Please do the cover for a pressure transmitter: splash-proof (IP 44), 0 to 60 °C, 2,000 a year. Heights are from its mouth, which rests on a steel collar; angles are from the cable's direction.

It slips over a 45.4 mm spigot, 6.5 mm high, and a 44.4 mm lip above that, which ends at 14. An O-ring, cord 1.5 mm, lies in a 42.4 mm groove from 9.2 to 11.3 and measures 45.4 mm when fitted. Two countersunk M2 screws enter the spigot at 4.5, at −35° and 145°. A circuit board, 43.6 mm across, lies at 20 to 21.6, with screw heads up to 23.7.

A 4.5 mm cable leaves sideways at 32, through a grommet made for a 7 mm hole in a 2 mm flat wall. Inside, a flat bar held by two 2.9 mm tapping screws, at ±7 mm across the cable and 12 mm from the axis, must squeeze it to 3.7 mm against a 60 N pull. Stay within 60 mm in height and width.

With a flat, bosses and a seal bore in one piece, this is a moulding. ABS with 2.25 mm walls and 0.75° draft is stiff enough, and only the cable port needs a side core.

The mouth is 45.8 mm wide, so the screw holes pass the fitted seal without cutting it. Above them a lead-in narrows to about 44.7 mm, which squeezes the cord 22%. The holes are drilled after moulding, outside the seal.

The grommet needs a flat, so the wall steps in to 21 mm from the axis above 25.5. Two 6 mm bosses hang from the roof. Between them two notched ribs leave 3.7 mm for the cable once the bar is home. Half of 60 N on a 14.8 mm lever gives 21.5 MPa in each boss; webs to the flat wall stiffen them further. The boss holes are 2.4 mm, for the tapping screws.

The roof falls 8° both ways from a ridge, so water runs off. Overall it is 50 mm high and 50.9 mm across two side ribs.

CAD program (CadQuery, mm):

```python
"""Cover."""

from math import radians, tan
import cadquery as cq

COLLAR_TOP = 35
SPIGOT_H = 6.5
LIP_D = 44.4
COVER_GROOVE_Z = 44.2
FIXING_ANGLE = 10
FIXING_Z = 39.5
SCREW_HOLE = 2.2
COVER_D, COVER_H, ROOF_SLOPE, RIM_FILLET, DRAFT = 49.5, 50, 8, 1.2, 0.75
RIB_W, RIB_H, FLAT_X = 3, 0.7, 21
WALL = 2.25
MOUTH_D = 45.8
FIXING_R = 24.65
FIXING_HEAD_D = 4.48
CABLE_D, CABLE_Z, CABLE_ANGLE = 4.5, 67, 45
PORT_D, FLAT_WALL, FLAT_FOOT = 7, 2, 25.5
CLAMP_X = 12
CLAMP_SPAN = 14
CABLE_SQUEEZE = 0.8
BOSS_D, BOSS_HOLE, SADDLE_T, SADDLE_PITCH, BOSS_DRAFT = 6, 2.4, 1.2, 3.6, 0.6


def fixings(radius, height=FIXING_Z, angle=FIXING_ANGLE):
    """Two opposite places on a cylinder, facing outward."""
    return [
        cq.Location((0, 0, 0), (0, 0, 1), angle + turn) * cq.Location((radius, 0, height), (0, 1, 0), 90)
        for turn in (0, 180)
    ]


PORT_Z = CABLE_Z - COLLAR_TOP
BOSS_Z = PORT_Z - (CABLE_D - CABLE_SQUEEZE) / 2
LEAN = tan(radians(DRAFT))
CLAMP_HOLES = [(0, CLAMP_SPAN / 2), (0, -CLAMP_SPAN / 2)]
COVER_HOLES = fixings(COVER_D / 2, FIXING_Z - COLLAR_TOP, FIXING_ANGLE - CABLE_ANGLE)
COUNTERSINK_D = FIXING_HEAD_D + COVER_D - 2 * FIXING_R


def under_roof(height):
    """The space under a roof that slopes both ways from a ridge along X."""
    eaves = height - COVER_D * tan(radians(ROOF_SLOPE))
    return (
        cq.Workplane("YZ")
        .polyline([(0, height), (-COVER_D, eaves), (-COVER_D, -height), (COVER_D, -height), (COVER_D, eaves)])
        .close()
        .extrude(COVER_D, both=True)
    )


def gabled(diameter, height, rim):
    """A drafted drum under a roof that slopes both ways from a ridge along X."""
    top = height + 1  # the drum runs past the ridge before the roof trims it
    drum = cq.Workplane(obj=cq.Solid.makeCone(diameter / 2, diameter / 2 - top * LEAN, top))
    return drum.intersect(under_roof(height)).edges("%ELLIPSE").fillet(rim)


def beyond_flat(x, foot, radius):
    """What lies outside the drafted flat on the cable's side."""
    corner = (x + (PORT_Z - foot) * LEAN, foot)
    return (
        cq.Workplane("XZ")
        .polyline([corner, (COVER_D, foot), (COVER_D, PORT_Z + COVER_H), (x - COVER_H * LEAN, PORT_Z + COVER_H)])
        .close()
        .extrude(COVER_D, both=True)
        .edges("|Y")
        .edges(cq.selectors.NearestToPointSelector((corner[0], 0, foot)))
        .fillet(radius)
    )


def cable_saddle():
    """Two screw bosses, stayed to the wall, with two notched ribs between them that bite the jacket"""
    base = cq.Workplane("XY", origin=(0, 0, BOSS_Z))
    bosses = base.pushPoints(CLAMP_HOLES).circle(BOSS_D / 2).extrude(COVER_H - BOSS_Z, taper=-BOSS_DRAFT)
    stays = (
        cq.Workplane("XY", origin=(0, 0, PORT_Z))
        .pushPoints(CLAMP_HOLES)
        .rect(FLAT_X - CLAMP_X, SADDLE_T, centered=(False, True))
        .extrude(COVER_H - PORT_Z, taper=-BOSS_DRAFT)
    )
    ribs = (
        cq.Workplane("XY", origin=(0, 0, BOSS_Z))
        .pushPoints([(-SADDLE_PITCH / 2, 0), (SADDLE_PITCH / 2, 0)])
        .rect(SADDLE_T, CLAMP_SPAN)
        .extrude(COVER_H - BOSS_Z, taper=-BOSS_DRAFT)
    )
    cable = (
        cq.Workplane("YZ")
        .center(0, BOSS_Z - CABLE_SQUEEZE)
        .slot2D(2 * CABLE_D, CABLE_D, 90)
        .extrude(BOSS_D, both=True)
    )
    holes = (
        cq.Workplane("XY", origin=(0, 0, BOSS_Z))
        .pushPoints(CLAMP_HOLES)
        .circle(BOSS_HOLE / 2)
        .extrude(COVER_H - BOSS_Z, taper=BOSS_DRAFT)
    )
    return bosses.union(stays).union(ribs).cut(cable).cut(holes)


def cover_room():
    """The inside of the cover"""
    bore, sealing = COVER_D - 2 * WALL, COVER_GROOVE_Z - COLLAR_TOP
    saddle = cable_saddle().translate((CLAMP_X, 0, 0))
    # The mouth is wider than the seal, so the screw holes pass clear of it; the lead-in lies behind them
    mouth = (
        cq.Workplane("XZ")
        .polyline([
            (0, 0),
            (MOUTH_D / 2, 0),
            (MOUTH_D / 2 - SPIGOT_H * LEAN, SPIGOT_H),
            (LIP_D / 2, sealing),
            (0, sealing),
        ])
        .close()
        .revolve(360, (0, 0), (0, 1))
    )
    return (
        gabled(bore, COVER_H - WALL, WALL / 4)
        .union(mouth)
        .cut(beyond_flat(FLAT_X - FLAT_WALL, FLAT_FOOT - FLAT_WALL, RIM_FILLET + FLAT_WALL))
        .cut(saddle)
    )


def cover_moulding():
    # A rib down each side, in line with the ridge
    ribs = (
        cq.Workplane("XY")
        .slot2D(COVER_D + 2 * RIB_H, RIB_W)
        .extrude(COVER_H + 1, taper=DRAFT)
        .intersect(under_roof(COVER_H))
    )
    port = (  # cable port
        cq.Workplane("YZ", origin=(FLAT_X, 0, PORT_Z))
        .circle(PORT_D / 2)
        .extrude(WALL, both=True)
    )
    return (
        ribs.union(gabled(COVER_D, COVER_H, RIM_FILLET))
        .cut(beyond_flat(FLAT_X, FLAT_FOOT, RIM_FILLET))
        .cut(cover_room())
        .cut(port)
    )


cover = cover_moulding()
for place in COVER_HOLES:
    cover = (
        cover.copyWorkplane(cq.Workplane(cq.Plane(place)))
        .pushPoints([(0, 0)])
        .cskHole(SCREW_HOLE, COUNTERSINK_D, 90, 2 * WALL)
    )

result = cover
```
